Students bolt sensors to the tail of our tracked robot and reach its main switch there. Design the panel that provides this.

Take x from the robot's centre plane and z from the ground. The panel sits on the flat ends of four standoffs, 5 mm across flats, at x ±33.4, z 14 and 62. Their M3 studs stick out 10 mm to the rear and take nuts.

The toggle switch has an M5 bush 5.8 long. A 0.5 mm washer, 8.6 across, and a nut 1.6 thick go on from the rear. Put it in an upper corner, with room for a second switch or a lamp. Accessories use M3 screws on a 10 mm grid.

The tracks start at x ±48.9; keep within x ±45, and between z 8 and 75. Allow a 10 N push anywhere between the standoffs. We build 20 a year for indoor use.

The switch limits the thickness: 5.8 less washer and nut leaves 3.7 mm. A 3 mm acrylic sheet fits and is laser-cut, since the panel is all holes in one plane.

The panel is 73.4 × 55 with 3 mm corners. A 10 N push in the middle of the 66.8 mm span gives 167 N mm. Across a column of five holes, 38.5 mm of width is left, so the stress is 167 / (38.5 × 9 / 6) = 2.9 MPa, which is low for acrylic.

The grid has five rows. The lowest has five holes and the others seven, because a hole at x 30 in the lowest row would leave only 0.4 mm to the standoff hole. In the top row, the two outer holes at each end are opened to 5.2. One takes the switch and three stay free for another switch or a lamp.

The model, in CadQuery:

```python
"""Back panel, drawn flat: y is the brief's z, the height above the ground, and z here runs forward from the rear face."""

import cadquery as cq

RIGHT, LEFT = -1, 1
SIDES = (RIGHT, LEFT)
PLATE_T, PLATE_W, PLATE_R, GRID, GRID_HOLE = 3, 73.4, 3, 10, 3.3
POST_X = 33.4
GRID_COLUMNS = 5
PANEL_Z, PANEL_H, RAIL_Z = 10.5, 55, (14, 62)
PANEL_ROW_Z, PANEL_ROWS, SWITCH_HOLE = 15.5, 5, 5.2


def paired(x, ys):
    return [(side * x, y) for side in SIDES for y in ys]


def row(y, count):
    return [((k - (count - 1) / 2) * GRID, y) for k in range(count)]


rows = [row(PANEL_ROW_Z + k * GRID, GRID_COLUMNS + 2 * (k > 0)) for k in range(PANEL_ROWS)]
panel = (
    cq.Workplane("XY", origin=(0, PANEL_Z, 0))
    .box(PLATE_W, PANEL_H, PLATE_T, centered=(True, False, False))
    .edges("|Z")
    .fillet(PLATE_R)
    .faces(">Z")
    .workplane(origin=(0, 0, 0))
    .pushPoints([spot for spots in rows for spot in spots] + paired(POST_X, RAIL_Z))
    .hole(GRID_HOLE)
    .faces(">Z")
    .workplane(origin=(0, 0, 0))
    .pushPoints(rows[-1][:2] + rows[-1][-2:])  # four places for a switch or lamp
    .hole(SWITCH_HOLE)
)

result = panel
```
